- Closes a blower's scroll from above; 50,000 a year.
- Datum: wheel axis at mid-width; x away from the outlet, y along the axis, z up.
- Below it, a 164 mm wide lower half ends at z 45 before x -97.5, z 19 from x -88 to 92, and z 4 beyond x 97.5, with a lip inside, 1.1 mm thick and 2.5 mm high.
- Wheel: radius 75.2 mm, 144 mm long, top moving toward -x.
- Outlet duct: 150 mm bore, centre z 45, mouth x -140. Host panel at x -110; M4 clip nuts for 4 mm sheet at y ±55, z 114.
- Two inlet rings: rims 3.8 mm thick at y ±83.4, radius 78.3 mm; keys 14.3 mm wide up to z 85.8.
- Four clips at x ±82.5: 17 N each.
- 500 Pa inside; panel load 23 N, 2.5 Nm; -25 to 50 °C.

Air has to leave a nearly square scroll through a round spigot. The hood's shoulder radius therefore grows from 10 mm at the rear to 80 mm at the outlet, and its inside rises to z 126.5, or 51 mm over the wheel.

It is injection moulded in glass-filled PP with 2.5 mm walls. The sides lean 0.6° for the draw, and a slide forms the spigot and flange face. The spigot measures 148.8 mm at its mouth, so it enters the duct with 1.2 mm to spare.

A recess 2.8 mm deep and 1.25 mm wide takes the lower half's lip and leaves about half the wall outside it. Pressure lifts the hood with 500 Pa × 0.036 m² = 18 N; with the blower's 23 N added, the clips' 68 N still holds. A gusset behind each upper flange corner ties the flange to the hood.

The model, in build123d:

```python
"""Upper shell."""

from functools import cache
from math import cos, radians, sin, tan
from build123d import *

WALL = 2.5
FAR = 200
DRAFT = 0.6
LEAN = tan(radians(DRAFT))
HALF = 82  # half the scroll's width at the seam
OUTLET_Z, SEAM_Z, REAR_Z = 45, 19, 4
SEAM = [(-FAR, OUTLET_Z), (-97.5, OUTLET_Z), (-88, SEAM_Z), (92, SEAM_Z), (97.5, REAR_Z), (FAR, REAR_Z)]
LAP, LAP_WALL, LAP_PLAY = 2.5, 1.1, 0.15
REAR_X = 109
CORNER = 10
HOOD = [(-107.5, 116.5, 80), (-71, 117.8, 70), (-35, 122, 59), (0, 125, 50), (22, 123.5, 40), (45, 118, 27), (68, 112, 15), (90, REAR_X, CORNER), (98, REAR_X + 0.3, CORNER)]
SPIGOT_D, BORE_D, MOUTH_X = 148.8, 144.6, -140  # takes a 150 mm round duct, EN 1506
FLANGE_X, FLANGE_T, POCKET = -110, 5.7, 2.8
FLANGE_EDGE = [(47, -85), (48, -77), (62, -77), (62.5, -79), (84.3, -57), (85, 0), (84.3, 57), (62.5, 79), (62, 77), (48, 77)]
HOLE_Y, HOLE_Z = 55, 69
NUT_W = 12
NUT_SINK = 1
NUT_REACH = 8
GUSSET_PLAN = [(-106, 69.5), (-88.5, 66), (-52, 67)]  # it turns outward where the hood necks into the flange
GUSSET_TOP = [(-107, 116.5), (-103.5, 116.5), (-88.5, 108.8), (-54, 94.5)]
INLET_R, INLET_FLAT, BOSS_Y, BOSS_W = 74, 70.8, 87.5, 6.5
SHUT_OFF = tan(radians(3))  # the lean of edges at which steel shuts on steel
KEY_Z, KEY_W = 81.5, 10
MOTOR_KEY_W = 24  # the far lower key is wider, so that the motor goes in one way only
RIM_Y = 83.4
RIM_T = 3.8
RIM_W = 4.3
RIM_PLAY = 0.2
CLIP_X = 82.5
CLIP_Y = 93
LUG = [(80, 4.33), (87, 4.33), (89.3, 4.72), (89.6, 4.72), (CLIP_Y - 0.3, 3.6)]  # neck, barb and 20 degree lead-in
UP = (Align.CENTER, Align.CENTER, Align.MIN)


def polar(r, angle):
    return r * cos(radians(angle)), r * sin(radians(angle))


def both_sides(half):
    return half + [(-u, v) for u, v in half[::-1]]


def turned(*points, rounds=()):
    """A body of revolution about z; rounds are (corner, radius)."""
    with BuildPart() as body:
        with BuildSketch(Plane.XZ) as section:
            Polygon(*points, align=None)
            for corner, radius in rounds:
                fillet(section.vertices().sort_by_distance(points[corner])[0], radius)
        revolve(axis=Axis.Z)
    return body.part


def prism(plane, points, half=FAR):
    with BuildPart() as body:
        with BuildSketch(plane):
            Polygon(*points, align=None)
        extrude(amount=half, both=True)
    return body.part


def wedge(plane, middle, thick, z, reach):
    """A plate that is thickest at height z and drafted up and down from there."""
    thin = thick / 2 - reach * LEAN
    return prism(plane, [(middle + w, h) for w, h in both_sides([(thin, z - reach), (thick / 2, z), (thin, z + reach)])])


def below_seam(lift=0):
    return prism(Plane.XZ, [(-FAR, -FAR), (FAR, -FAR)] + [(x + 0.7 * lift, z + lift) for x, z in SEAM[::-1]])


@cache
def hood(inset):
    """The upper scroll, whose shoulders grow into the round outlet."""
    rows = Edge.make_spline([Vector(row) for row in HOOD], parameters=[row[0] for row in HOOD])
    with BuildPart() as body:
        for n in range(25):
            station, reach, shoulder = rows @ (n / 24)
            dx, dz = polar(1, 90 - max(station, DRAFT))
            side = [(s, HALF - inset - LEAN * (REAR_Z + s * dz - SEAM_Z)) for s in (2.4 * n - inset, reach - inset)]
            with BuildSketch(Plane((min(station, 0) * (1 - inset / 100), 0, REAR_Z), (dx, 0, dz), (dz, 0, -dx))) as section:
                Polygon(*[(s, -w) for s, w in side], *side[::-1], align=None)
                fillet(section.vertices().group_by(Axis.X)[-1], shoulder - inset)
        loft()
    return body.part


def duct(diameter, start, end):
    return Solid.make_cylinder(diameter / 2, end - start, Plane((start, 0, OUTLET_Z), (0, 1, 0), (1, 0, 0)))


def inlet_outline(grow):
    """Round, with two flats below the seam so that the lower shell draws."""
    x, top = INLET_FLAT + grow, INLET_R + grow
    low = x - 2 * SEAM_Z * SHUT_OFF
    with BuildSketch() as outline:
        with BuildLine():
            ThreePointArc((x, SEAM_Z), (0, top), (-x, SEAM_Z))
            Line((-x, SEAM_Z), (-low, -SEAM_Z))
            ThreePointArc((-low, -SEAM_Z), (0, -top), (low, -SEAM_Z))
            Line((low, -SEAM_Z), (x, SEAM_Z))
        make_face()
    return outline.sketch


def key_outline(grow, turn, width=KEY_W):
    tip, top = width / 2 + grow / 2, KEY_Z + grow
    with BuildSketch() as outline:
        Polygon((tip + 9, top - 12), (tip, top), (-tip, top), (-tip - 9, top - 12), align=None, rotation=turn)
        fillet(outline.vertices().sort_by_distance((0, 0))[-2:], 3)
    return outline.sketch


@cache
def rim(play, thick, lower_key):
    """A bracket's keyed rim, or with play its groove in the shells."""
    with BuildPart() as body:
        with BuildSketch(Plane.XY.offset(RIM_Y)):
            add([inlet_outline(RIM_W + play), key_outline(RIM_W + play, 0), key_outline(RIM_W + play, 180, lower_key)])
            with Locations((0, FAR / 2 - KEY_Z - RIM_W)):  # it stands on the tip of its lower key
                Rectangle(FAR, FAR, mode=Mode.INTERSECT)
        extrude(amount=RIM_T, both=True)
        add(wedge(Plane.ZY, RIM_Y, thick, SEAM_Z, 110), mode=Mode.INTERSECT)
    return body.part


@cache
def inlets():
    """Both openings with their grooves."""
    with BuildPart() as body:
        with BuildSketch(Plane.XZ):
            add(inlet_outline(0))
        extrude(amount=FAR, both=True)
        for turn, key in ((0, KEY_W), (180, MOTOR_KEY_W)):
            add(Rot(90, turn, 0) * rim(RIM_PLAY, RIM_T + RIM_PLAY / 2, key))
    return body.part


@cache
def inlet_boss(lower_key):
    """One side's boss with its key pockets, clip lugs and guard ribs."""
    with BuildPart() as body:
        for outline in (inlet_outline, lambda g: key_outline(g, 0), lambda g: key_outline(g, 180, lower_key)):
            for y, grow in ((77, BOSS_W + 4), (BOSS_Y + 0.5, BOSS_W)):
                with BuildSketch(Plane.XZ.offset(y)):
                    add(outline(grow))
            loft()
        add(wedge(Plane.YZ, 0, 2 * BOSS_Y, SEAM_Z, 120), mode=Mode.INTERSECT)
        fillet([e for e in body.edges() if e.center().Y < 2 - BOSS_Y and Vector(e.center().X, e.center().Z).length > INLET_FLAT], 1.5)
        guard = [(68, 3), (76, 11.3), (HALF - 1, 11), (CLIP_Y - 2.5, 9), (CLIP_Y - 0.5, 6.5), (CLIP_Y, 0)]
        for x in (-CLIP_X, CLIP_X):
            add(prism(Plane.YZ.offset(x), [(-y, SEAM_Z + z) for y, z in LUG] + [(-y, SEAM_Z - z) for y, z in LUG[::-1]], 5))
            for dx in (-5.5, 5.5):
                shape = prism(Plane.YZ, [(-y, SEAM_Z + z) for y, z in guard] + [(-y, SEAM_Z - z) for y, z in guard[-2::-1]])
                add(shape & wedge(Plane.XZ, x + dx, 2.4, SEAM_Z, 15))
    return body.part


def side_features():
    return inlet_boss(KEY_W) + inlet_boss(MOTOR_KEY_W).mirror(Plane.XZ)


@cache
def outlet():
    """Flange and spigot."""
    face = Plane((FLANGE_X, 0, OUTLET_Z), (0, 1, 0), (1, 0, 0))
    with BuildPart() as body:
        with BuildSketch(face) as plate:
            Polygon(*both_sides(FLANGE_EDGE), align=None)
        extrude(amount=FLANGE_T + 1)
        add(wedge(Plane.XZ, FLANGE_X, 2 * FLANGE_T, OUTLET_Z, 100), mode=Mode.INTERSECT)
        with BuildSketch(face):  # pockets between rim, collar and nut seats
            offset(plate.sketch_local, -2, kind=Kind.INTERSECTION)
            Circle(SPIGOT_D / 2 + 2, mode=Mode.SUBTRACT)
            with GridLocations(2 * HOLE_Y, 0, 2, 1):
                Rectangle(19, FAR, mode=Mode.SUBTRACT)
            with GridLocations(0, 40, 1, 3):
                Rectangle(FAR, 3, mode=Mode.SUBTRACT)
            Rectangle(36, FAR, mode=Mode.SUBTRACT)
        extrude(amount=POCKET, mode=Mode.SUBTRACT)
        with Locations(face), GridLocations(2 * HOLE_Y, 2 * HOLE_Z, 2, 2):
            Box(NUT_W + 1, 2 * NUT_REACH + 1, 2 * NUT_SINK, mode=Mode.SUBTRACT)
            Cylinder(2.5, 4 * FLANGE_T, mode=Mode.SUBTRACT)
        length = FLANGE_X - MOUTH_X
        with Locations(face.offset(-length)):
            Cone(SPIGOT_D / 2, SPIGOT_D / 2 + length * LEAN, length, align=UP)
        with Locations(face):  # the blend at the spigot's root
            root = SPIGOT_D / 2 + 0.2
            add(turned((0, -3), (root, -3), (root + 0.1, -0.1), (root + 1.7, 0.1), (0, 0.1), rounds=[(2, 1.5)]))
    return body.part


def seam_rib(low, high):
    """The bead along the step in the seam."""
    zone = Solid.make_box(30, 2 * HALF + 3, FAR, Plane((FLANGE_X + 4, -HALF - 1.5, 0)))
    return (below_seam(high) & zone) - below_seam(low)


def lap_zone(out, lift):
    """The scroll's inside up to the seam, grown into the wall and lifted; it stops short of the inlets."""
    with BuildPart() as body:
        with BuildSketch() as plan:
            x, y = REAR_X - WALL + out, HALF - WALL + out
            Polygon((FLANGE_X + 8 - out, -y), (x, -y), (x, y), (FLANGE_X + 8 - out, y), align=None)
            fillet(plan.vertices().group_by(Axis.X)[-1], CORNER - WALL + out)
            if out:
                Rectangle(2 * (INLET_FLAT + BOSS_W + 1 - out), FAR, mode=Mode.SUBTRACT)
        extrude(amount=OUTLET_Z + 10)
        add(below_seam(lift), mode=Mode.INTERSECT)
    return body.part


def gussets():
    """A hollow-edged rib behind each upper corner of the flange."""
    with BuildPart() as body:
        for z, half in ((75, 1.2), (120, 0.7)):
            with BuildSketch(Plane.XY.offset(z)):
                Polygon(*[(x, y - half) for x, y in GUSSET_PLAN], *[(x, y + half) for x, y in GUSSET_PLAN[::-1]], align=None)
        loft(ruled=True)
        with BuildSketch(Plane.XZ):
            with BuildLine():
                start, *edge = GUSSET_TOP
                ThreePointArc(*edge)
                Polyline(edge[0], start, (start[0], 78), (edge[-1][0], 78), edge[-1])
            make_face()
        extrude(amount=HALF, both=True, mode=Mode.INTERSECT)
        mirror(about=Plane.XZ)
    return body.part


@cache
def make_upper_shell():
    with BuildPart() as shell:
        add([hood(0), side_features(), outlet(), seam_rib(-1, 2.5)])
        add(gussets())
        for hollow in (below_seam(), duct(BORE_D, -FAR, FLANGE_X + 7), inlets(), hood(WALL), lap_zone(LAP_WALL + LAP_PLAY, LAP + 0.3)):
            add(hollow, mode=Mode.SUBTRACT)
    return shell.part


result = make_upper_shell()
```
